A carriage slides along two box rails on a boat's ramp and must be stopped at both ends of its travel. Each stop needs a firm back for a bonded rubber pad 20 mm thick; that makes four a boat and sixteen a year. The rail is welded aluminium, 80 wide. From its inner edge, the carriage's plastic shoe covers the rail from 40 outward, with an end face 40 high above the rail. The carriage's plate begins at that height and may ride over the pad as the rubber gives. With its drive limited to 5 kN off centre, and a 700 kg load leaning on it, one stop takes up to 4.8 kN along the rail. The ramp is often awash.

A plain upright block, welded across the rail, is enough. It is 36 mm high, which leaves 4 mm under the carriage's plate when the rubber is squeezed. It is 60 mm wide, from 20 mm in from the rail's inner edge out to the outer edge. The shoe only meets the outer 40 mm; the rest lengthens the weld and stiffens the root.

Thickness is what resists bending. The push acts at mid-height, so the root carries 4.8 kN × 18 mm = 86 N m. At 12 mm thick the section modulus of the whole root would be 60 × 12²/6 = 1,440 mm³, and the mean stress 60 N/mm². But the push lies on the outer 40 mm, and that end of the root takes more than its share: counted alone, it would have 40 × 12²/6 = 960 mm³ and see 90 N/mm². Welded 5052 yields at about 65, so a 12 mm lug could bend under the full push. The lug is therefore 20 mm thick, with the extra 8 mm on the side away from the pad, which keeps its place: 40 × 20²/6 = 2,667 mm³ and 32 N/mm². That still rests on the drive's 5 kN limit.

The lug is laser-cut from 5052-H32 plate, welded and painted with the ramp.

The part in build123d (millimetres):

```python
"""Stop lug. The origin is the middle of one 60 mm edge of its foot, on top of the rail and 50 mm out from the rail's inner edge; x runs along the rail, through the lug's thickness, and z up."""

from build123d import *

LUG_T = 20  # the shoe pushes on only the outer 40 of the root's 60
STOP_H = 36
CUT = Mode.SUBTRACT


def across(x):
    """Sketch plane square to the rail at x: its axes are y and z, and its normal points to +x."""
    return Plane.YZ.offset(x)


def rectangle(x, y):
    return [(x[0], y[0]), (x[1], y[0]), (x[1], y[1]), (x[0], y[1])]


outline = rectangle((-30, 30), (0, STOP_H))
t = LUG_T
on = across(0)
holes = ()
windows = ()
r = 0
less = ()

with BuildPart() as part:
    with BuildSketch(on) as blank:
        Polygon(*outline, align=None) if isinstance(outline, list) else add(outline)
        if r:
            fillet(blank.vertices(), r)
        for x, y, d in holes:
            with Locations((x, y)):
                Circle(d / 2, mode=CUT)
        for x, y, w, h, corner in windows:
            with Locations((x, y)):
                RectangleRounded(w, h, corner, mode=CUT) if corner else Rectangle(w, h, mode=CUT)
        for shape in less:
            add(shape, mode=CUT)
    extrude(amount=t, dir=on.z_dir)

result = part.part
```
